Design the lower body of a small racing quadcopter, 50 a year. Datum: craft centre, x forward, at the body's underside.

- Arm roots, 7 mm thick, on M3 bolts at (±83, ±19) and (±83, ±27). A flat plate clamps each pair from above. The 11 mm arms, their roots rounded to 6 mm about the inner bolts, fold 60° towards the middle.
- Two leg bars below, 9 mm wide, M3 bolts at (±40.5, ±14), removable from below.
- Six rubber dampers at x = 0 and ±53, y = ±20: 9 mm necks, 12 mm lips, gripping 3 mm. They hold a deck 9 mm above the body, which must land safely after 1.8 mm.
- Power board 13 mm wide, x = -22 to 54, with a 26 x 23 mm middle; screws at (-18, 0) and (45.5, 0).
- Speed controllers, 25 x 18 x 7 mm, at (±26.5, ±16.5).
- Battery plug, 8.2 x 15.6 mm, on the centre line behind x = -101. Its two 3.5 mm leads run side by side along the floor to the power board and are tied down; the rear motor leads leave beside them at the tail.

Rotors lift 4.5 N each, 98 mm out; uneven lift must hardly twist the body. Dewy grass, 60 °C in cars.

Fifty a year suits filament printing, and ABS stands 60 °C. The body is a tray 56 mm wide, with 2.4 mm flanges under the arm roots. Flange plus arm makes 9.4 mm, the body's height. Between the arms the top is cut 0.6 mm lower, so the clamping plates bear on the arms alone. The side walls draw in from x = 55.5 to 80, which leaves a folded arm about 1 mm.

An open tray would twist under uneven lift. The floor is therefore double, 5.4 mm deep, with 1.2 mm skins round closed cells that are narrow enough to bridge in printing. Cells and power board well have 2.4 mm drains.

Damper seats are 3 mm thick, with room for the lips below. Four posts stop the deck after 1.8 mm. Hexagonal pockets hold the leg bolts' heads, so the nuts undo from below. At the tail a trough with a shoulder takes the plug. A slotted tab extends the nose. Its underside is 5.2 mm above the bed and the damper seats' is 6.4 mm, so both print on support.

The part in CadQuery (millimetres):

```python
"""Base. A tray for the speed controllers, with flanges under the arm roots, a slotted nose tab and a trough for the battery's plug."""

import math
import cadquery as cq

PIVOT_X, PIVOT_Y = 83, 19           # the bolts that the arms fold about
GUIDE_R = 8
CORNERS = {"front left": (1, 1), "front right": (1, -1), "rear right": (-1, -1), "rear left": (-1, 1)}
TRAVEL = 1.8
M3_HOLE = 3.3
TAPPING_PILOT = 1.8
HEX_POCKET = 5.7
LEAD_IN = 0.4
BASE_Z, BASE_H, BASE_HALF, FLOOR_T, BASE_WALL = 21.6, 9.4, 28, 2.4, 1.8
TAPER_START, TAPER_END = 55.5, 80   # the wall draws in to let the arm fold
SPINE_HALF, SPINE_FRONT, SPINE_REAR = 12, 101, 92
SPINE_RELIEF = 0.6                  # keeps the arm plates bearing on the arms alone
FLANGE_START, FLANGE_HALF, FLANGE_END = 66, 34, 95
TAB_END, TAB_T, TAB_SLOT = 118, 4.2, (8, 15)
TRAY_T, SKIN, WEB_Y = 5.4, 1.2, 17.3    # the tray's double floor: an open one would twist against the yaw
DRAIN, WELL_PLAY, DAMPER_BOSS = 2.4, 0.5, 15.8
ANCHOR_X, TIE_SLOT = -49, (3.2, 1.6)    # the battery leads are tied down to the floor through two slots
BUMP_X, BUMP_Y, BUMP_D = 66, 16, 5.6    # four posts that the deck lands on
TAIL_END, TAIL_HALF, TAIL_FLOOR = 113, 6.4, 1.6     # the trough that the battery's plug is tied into
CELL_START = 53                     # where the spine's floor becomes hollow at the rear; at the front the power board's well sets it
FLOOR_Z, TRAY_Z, BASE_TOP = BASE_Z + FLOOR_T, BASE_Z + TRAY_T, BASE_Z + BASE_H
GEAR_X = 40.5
GEAR_W = 9
GEAR_BOLT_Y = 14
WELL_DRAIN_X = GEAR_X - GEAR_W / 2 - 3      # the power board's well drains behind the front landing gear's bar
DAMPER_X, DAMPER_Y = 53, 20
DAMPER_NECK = 9
DAMPER_GAP = 9
DAMPER_LIP = 12
DAMPERS = [(x, y) for y in (-DAMPER_Y, DAMPER_Y) for x in (-DAMPER_X, 0, DAMPER_X)]
ARM_BOLTS = [(sx * PIVOT_X, sy * y) for sx, sy in CORNERS.values() for y in (PIVOT_Y, PIVOT_Y + GUIDE_R)]
GEAR_BOLTS = [(x, y) for x in (GEAR_X, -GEAR_X) for y in (-GEAR_BOLT_Y, GEAR_BOLT_Y)]
DECK_T = 3
DECK_Z = BASE_TOP + DAMPER_GAP
PDB_Z, PDB_REAR, PDB_FRONT, PDB_HALF, PDB_HUB = FLOOR_Z + 2.6, -22, 54, 6.5, (13, 11.5)
PDB_SCREWS = [(-18, 0), (45.5, 0)]
XT60, XT60_X = (8.2, 15.6), -101    # XT60, poles 7.2 apart: minus at the chamfered end, which is up, and plus at the square one
MAIN_WIRE = 3.5
ON_BED = (True, True, False)


def both_sides(half):
    """A whole outline from its half on the +y side."""
    return [*half, *((x, -y) for x, y in reversed(half) if y)]


def floor_cells():
    """The hollows between the two skins of the floor, narrow enough to bridge, as (x from, x to, y from, y to)."""
    hub, strip, nose = (v + WELL_PLAY + BASE_WALL for v in (PDB_HUB[0], PDB_HALF, PDB_FRONT))
    gear = GEAR_X - HEX_POCKET
    for sx, sy in CORNERS.values():
        start, end = (nose, SPINE_FRONT) if sx > 0 else (CELL_START, SPINE_REAR)
        for x0, x1, y0, y1 in ((hub, gear, strip, WEB_Y - SKIN / 2), (DAMPER_BOSS / 2, gear, WEB_Y + SKIN / 2, BASE_HALF - BASE_WALL),
                               (start, end - BASE_WALL, SKIN / 2, SPINE_HALF - BASE_WALL)):
            yield sx * x0, sx * x1, sy * y0, sy * y1


def power_board_outline(play=0):
    rear, front, half, hub_x, hub_y = PDB_REAR - play, *(v + play for v in (PDB_FRONT, PDB_HALF, *PDB_HUB))
    return both_sides([(rear, half), (-hub_x, half), (-hub_x, hub_y), (hub_x, hub_y), (hub_x, half), (front, half)])


inner = SPINE_HALF - BASE_WALL
side = [(FLANGE_START, BASE_HALF), (PIVOT_X - 5, FLANGE_HALF), (PIVOT_X + 6, FLANGE_HALF), (FLANGE_END, BASE_HALF),
        (FLANGE_END, PIVOT_Y + 1), (PIVOT_X + 5, SPINE_HALF - 3)]
wall = [(TAPER_START, BASE_HALF), (TAPER_END, SPINE_HALF)]
room = [(TAPER_START - 1, BASE_HALF - BASE_WALL), (TAPER_END - 1, inner)]
rear = lambda points: [(-x, y) for x, y in reversed(points)]

flanges = cq.Workplane("XY").polyline(both_sides(rear(side) + side)).close().extrude(FLOOR_T).edges("|Z").fillet(4)
body = (
    cq.Workplane("XY")
    .polyline(both_sides([(-SPINE_REAR, SPINE_HALF), *rear(wall), *wall, (SPINE_FRONT, SPINE_HALF)])).close()
    .extrude(BASE_H)
    .edges("|Z").fillet(1.5)
)
tab = (
    cq.Workplane("XY", origin=((FLANGE_END + TAB_END) / 2, 0, BASE_H - TAB_T))
    .rect(TAB_END - FLANGE_END, 2 * SPINE_HALF)
    .extrude(TAB_T)
    .edges("|Z and >X").fillet(6)
)
tab_slot = (
    cq.Workplane("XY", origin=(TAB_END - 5 - TAB_SLOT[0] / 2, 0, BASE_H - TAB_T))
    .rect(*TAB_SLOT)
    .extrude(TAB_T)
    .edges("|Z").fillet(1)
)
part = flanges.union(body).union(tab.cut(tab_slot))

# the tray, open at the tail for the rear motor leads
above_tray = cq.Workplane("XY", origin=(0, 0, TRAY_T))
tray = (
    above_tray
    .polyline(both_sides([(-SPINE_REAR - 1, inner), *rear(room), *room, (SPINE_FRONT - BASE_WALL, inner)])).close()
    .extrude(BASE_H)
    .cut(above_tray.pushPoints(DAMPERS).circle(DAMPER_BOSS / 2).extrude(BASE_H))
    .cut(above_tray.pushPoints([(x, math.copysign(BASE_HALF - 4, y)) for x, y in DAMPERS]).rect(DAMPER_BOSS, 8).extrude(BASE_H))
)
part = part.cut(tray)

# the trough at the tail, with a shoulder for the plug to stop on
part = part.union(
    cq.Workplane("XY")
    .polyline(both_sides([(-TAIL_END, TAIL_HALF), (XT60_X, TAIL_HALF), (-SPINE_REAR, inner), (1 - SPINE_REAR, inner)])).close()
    .extrude(TRAY_T)
)
for end, floor in ((XT60_X, TAIL_FLOOR), (-SPINE_REAR, 2 * TAIL_FLOOR)):
    part = part.cut(
        cq.Workplane("XY", origin=((end - TAIL_END) / 2, 0, floor))
        .box(end + TAIL_END, XT60[0] + LEAD_IN, TRAY_T, centered=ON_BED)
    )

# the power board's well, shut below, and the cells of the double floor, each with a drain
part = part.cut(
    cq.Workplane("XY", origin=(0, 0, FLOOR_T)).polyline(power_board_outline(WELL_PLAY)).close().extrude(BASE_H)
)
for x0, x1, y0, y1 in floor_cells():
    cell = cq.Workplane("XY", origin=((x0 + x1) / 2, (y0 + y1) / 2, SKIN))
    part = (
        part
        .cut(cell.box(abs(x1 - x0), abs(y1 - y0), TRAY_T - 2 * SKIN, centered=ON_BED))
        .cut(cell.circle(DRAIN / 2).extrude(-SKIN))
    )
part = part.cut(
    cq.Workplane("XY", origin=(0, 0, BASE_H))
    .pushPoints([(PIVOT_X + 2, 0), (-PIVOT_X - 2, 0)])
    .rect(24, 2 * BASE_HALF)
    .extrude(-SPINE_RELIEF)
)

# damper seats, with room for the lip below
part = (
    part
    .cut(cq.Workplane("XY").pushPoints(DAMPERS).circle(DAMPER_NECK / 2).extrude(BASE_H))
    .cut(cq.Workplane("XY").pushPoints(DAMPERS).circle(DAMPER_LIP / 2 + 0.3).extrude(BASE_H - DECK_T))
)
part = (
    part.edges("%CIRCLE")
    .filter(lambda edge: math.isclose(edge.radius(), DAMPER_NECK / 2, abs_tol=0.001))
    .chamfer(LEAD_IN)
)

# bump stops, and the slots for the battery leads' tie
part = part.union(
    above_tray
    .pushPoints([(sx * BUMP_X, sy * BUMP_Y) for sx, sy in CORNERS.values()])
    .circle(BUMP_D / 2)
    .extrude(DECK_Z - TRAVEL - TRAY_Z)
)
part = part.edges(">Z").chamfer(LEAD_IN)
part = part.cut(
    cq.Workplane("XY")
    .pushPoints([(ANCHOR_X, sy * (MAIN_WIRE + TIE_SLOT[1] / 2)) for sy in (1, -1)])
    .rect(*TIE_SLOT)
    .extrude(TRAY_T)
)

# the gear bolts' heads lie captive, so that the legs come off from below
part = part.cut(
    cq.Workplane("XY", origin=(0, 0, FLOOR_T))
    .pushPoints(GEAR_BOLTS)
    .polygon(6, HEX_POCKET / math.cos(math.pi / 6))
    .extrude(TRAY_T - FLOOR_T)
)

# bosses for the power board, and its well's drain, far from the terminals
part = (
    part
    .union(cq.Workplane("XY").pushPoints(PDB_SCREWS).circle(3).extrude(PDB_Z - BASE_Z))
    .cut(cq.Workplane("XY").pushPoints(PDB_SCREWS).circle(TAPPING_PILOT / 2).extrude(BASE_H))
    .cut(cq.Workplane("XY").center(WELL_DRAIN_X, 0).circle(DRAIN / 2).extrude(FLOOR_T))
    .cut(cq.Workplane("XY").pushPoints(ARM_BOLTS + GEAR_BOLTS).circle(M3_HOLE / 2).extrude(FLOOR_T))
)

result = part
```
